- 120 a year, two in each folding tracked stretcher.
- This link of the folding side frame runs from the driven axle up to a cross tube under the bed.
- Datum: the driven axle's centre, with distances along the link.
- Axle end: a 4 mm plate takes the link in a notch 20.2 mm wide, whose floor is at 70 mm. A 3 mm closing plate lies on that floor.
- At 188 mm a 12 mm pivot pin passes through, square to the side of the machine.
- At 376 mm is the centre of the cross tube, 28 mm in diameter, parallel to the pin.
- Sideways the link has a 20 mm layer; the next moving link passes 3 mm away.
- Design bending at the pivot pin, in the plane of folding: 170 N m, taken from the frame's most heavily loaded links.
- Mud, rain and snow.

Notch and layer leave 20 mm each way, so a 20 x 20 tube fills the room. In S355 with a 2.5 mm wall it keeps about 770 mm³ of section modulus at the pivot hole: 170 N m gives 220 MPa against 355. The hole sits on the neutral axis, where it costs little.

The tube starts at 73 mm, against the closing plate. The far end is coped to a 14 mm radius, so that it saddles the cross tube and the weld has no gap to fill. The pin hole is drilled 12.1 mm, a slip fit that lets a jig and not the link place the pin.

Welding closes both ends, so a 3 mm vent goes through one wall at 276 mm, away from the pivot. Left open, it would let in rain and melting snow, which can't drain from the closed axle end, since that lies lower, and would rust the tube from inside. So neutral-cure silicone sealant, which doesn't attack steel, closes the vent once the welded frame's paint has hardened. It has to come out again before any weld repair. Until it is welded, sawing, coping and drilling are all the link needs.

CAD program (CadQuery, mm):

```python
"""Drive link."""

import cadquery as cq

LINK = 188
LONG_TUBE = (20, 2.5, 3)  # side, wall and corner radius
CROSS_D = 28
PIN_HOLE_D = 12.1
VENT_D, VENT_AT = 3, 100  # lets the air out of a tube that is welded shut; closed with sealant after painting
PLATE_NOTCH_AT = 70
LINK_CAP_T = 3  # closes the drive link in the axle plate's notch

# A square tube along X from its first pivot; its pivots run along Z.
side, wall, corner = LONG_TUBE
span = 2 * LINK
start = PLATE_NOTCH_AT + LINK_CAP_T


def make_bar(width, radius):
    """A square bar with rounded corners, as long as the tube."""
    return (
        cq.Workplane("YZ", origin=(start, 0, 0))
        .rect(width, width)
        .extrude(span - start)
        .edges("|X")
        .fillet(radius)
    )


link = make_bar(side, corner).cut(make_bar(side - 2 * wall, corner - wall))
for x, d in ((span, CROSS_D), (span / 2, PIN_HOLE_D)):
    link = link.cut(cq.Workplane("XY", origin=(x, 0, 0)).circle(d / 2).extrude(side, both=True))

vent = cq.Workplane("XY", origin=(span - VENT_AT, 0, 0)).circle(VENT_D / 2).extrude(-side)
result = link.cut(vent)
```
